This plate joins one steered drive wheel and one castor to the vehicle's frame. Datum: the plate's middle, y across the vehicle.

- At y = -540 a slewing bearing, 306 mm across, seats on the underside: 8 x M10 on 256 mm, 8 mm dowels at x = ±128. A cable coupling rises through its middle, reaching 58 mm from the axis; its stay takes two M6 at (±18, -455).
- A steering stop post, 28 mm across, hangs on an M12 at (-31, -717).
- At y = +540 comes a castor: 4 x M12 on 190 x 190, plate 230 square. Its wheel trails 55 mm and swings all round, so it can push up as far out as y = +595.
- Below, two webs run to y = ±280, inner faces at x = ±80. Under every second plate, 10 mm cross plates join them at y = ±260 to ±270. Above, two 10 mm ribs stand at x = ±70 to ±80; they are 70 mm high at y = ±280 and taper to 6 mm at ±510.

Each wheel pushes up with 11.4 kN standing, and one of them with up to 18 kN when the vehicle brakes sideways. The bearing needs a flat seat. Our laser cuts 25 mm at most. Forty a year.

The wheels push up 260 mm beyond the webs' ends, and the castor's up to 315 mm, so the plate works in bending together with its ribs. I take S355, finished at 24.5 mm. Welding on webs and ribs will warp it, and the bearing wants a flat seat, so it starts at 30 mm and the underside is milled after welding, from y = ±300 outward. That thickness is past the laser, so the outline is plasma cut. Along the webs no cutter gets in: there the plate stays 30 mm thick, not 24.5 mm as drawn, and webs and cross plates must be made 5.5 mm lower to suit.

The outline follows the load: a round end of 330 mm over the bearing, a waist of 220 mm, and a 240 mm square end for the castor. A tongue reaches out to the stop post. Three openings between the ribs save weight. The worst section is 355 mm from the middle, where two 55 mm strips and 49 mm of rib remain: with the castor's wheel swung outward, 11.4 kN x 240 mm gives about 110 MPa, and 18 kN about 170 MPa, half of the 345 MPa at which this plate yields.

A 130 mm hole lets the cable coupling through with 7 mm to spare. The castor's screws and the post's go into threads in the plate.

The part in build123d (millimetres):

```python
"""Wheel plate. The drive module hangs at -y, the castor at +y."""

import math
from build123d import *

WHEEL_Y = 540
WHEEL_PLATE_T = 24.5
WHEEL_PLATE_W = 330
WHEEL_PLATE_WAIST = 220
RIB_X = 70
CABLE_WAY_D = 130
STAY_SCREWS = [(-18, 85), (18, 85)]
WEB_Y = 280
DIAPHRAGM_Y = 260
STEER_INNER_PCD, STEER_OUTER_PCD, STEER_BOLTS = 176, 256, 8
STEER_STOP_R = 180
STEER_STOP_ANGLE = 260
STEER_STOP_D = 28
DOWEL_D = 8
CASTOR_PLATE = 230
CASTOR_PITCH = 190
INNER_PCD = 940
CLEAR = {3: 3.4, 4: 4.5, 5: 5.5, 6: 6.6, 8: 9, 10: 11, 12: 13.5, 16: 17.5, 20: 22}  # ISO 273 medium


def polar(radius, angle):
    return radius * math.cos(math.radians(angle)), radius * math.sin(math.radians(angle))


def circle_of(pcd, count, start=0):
    return [polar(pcd / 2, start + 360 * k / count) for k in range(count)]


def both(*points):
    """The points and their images in the y axis."""
    return [*points, *[(-x, y) for x, y in reversed(points)]]


STEER_STOP_AT = polar(STEER_STOP_R, STEER_STOP_ANGLE)
INNER_DOWELS, OUTER_DOWELS, RACE_DOWELS = [circle_of(pcd, 2) for pcd in (STEER_INNER_PCD, STEER_OUTER_PCD, INNER_PCD)]
CASTOR_HOLES = [(x * CASTOR_PITCH / 2, y * CASTOR_PITCH / 2) for x in (-1, 1) for y in (-1, 1)]

tail, neck, module = CASTOR_PLATE / 2 + 5, WEB_Y + 70, lambda points: [(x, y - WHEEL_Y) for x, y in points]
with BuildPart() as plate:
    with BuildSketch():
        Polygon(*both(*module([polar(WHEEL_PLATE_W / 2, 20)]), (WHEEL_PLATE_WAIST / 2, -neck), (WHEEL_PLATE_WAIST / 2, neck), (tail, WHEEL_Y - tail), (tail, WHEEL_Y + tail)), align=None)
        with Locations((0, -WHEEL_Y)):
            Circle(WHEEL_PLATE_W / 2)
            SlotCenterPoint((0, 0), STEER_STOP_AT, STEER_STOP_D + 16)
        RectangleRounded(2 * RIB_X - 20, 2 * DIAPHRAGM_Y - 20, 40, mode=Mode.SUBTRACT)
        with GridLocations(0, 2 * (DIAPHRAGM_Y + 75), 1, 2):
            RectangleRounded(2 * RIB_X - 30, 100, 30, mode=Mode.SUBTRACT)
        for holes, d in (([(0, -WHEEL_Y), (0, WHEEL_Y)], CABLE_WAY_D), (module(circle_of(STEER_OUTER_PCD, STEER_BOLTS, 22.5)), CLEAR[10]), (module(OUTER_DOWELS), DOWEL_D), (module(STAY_SCREWS), 6),
                         (module([STEER_STOP_AT]) + [(x, y + WHEEL_Y) for x, y in CASTOR_HOLES], 12)):
            with Locations(*holes):
                Circle(d / 2, mode=Mode.SUBTRACT)
    extrude(amount=WHEEL_PLATE_T)

result = plate.part
```
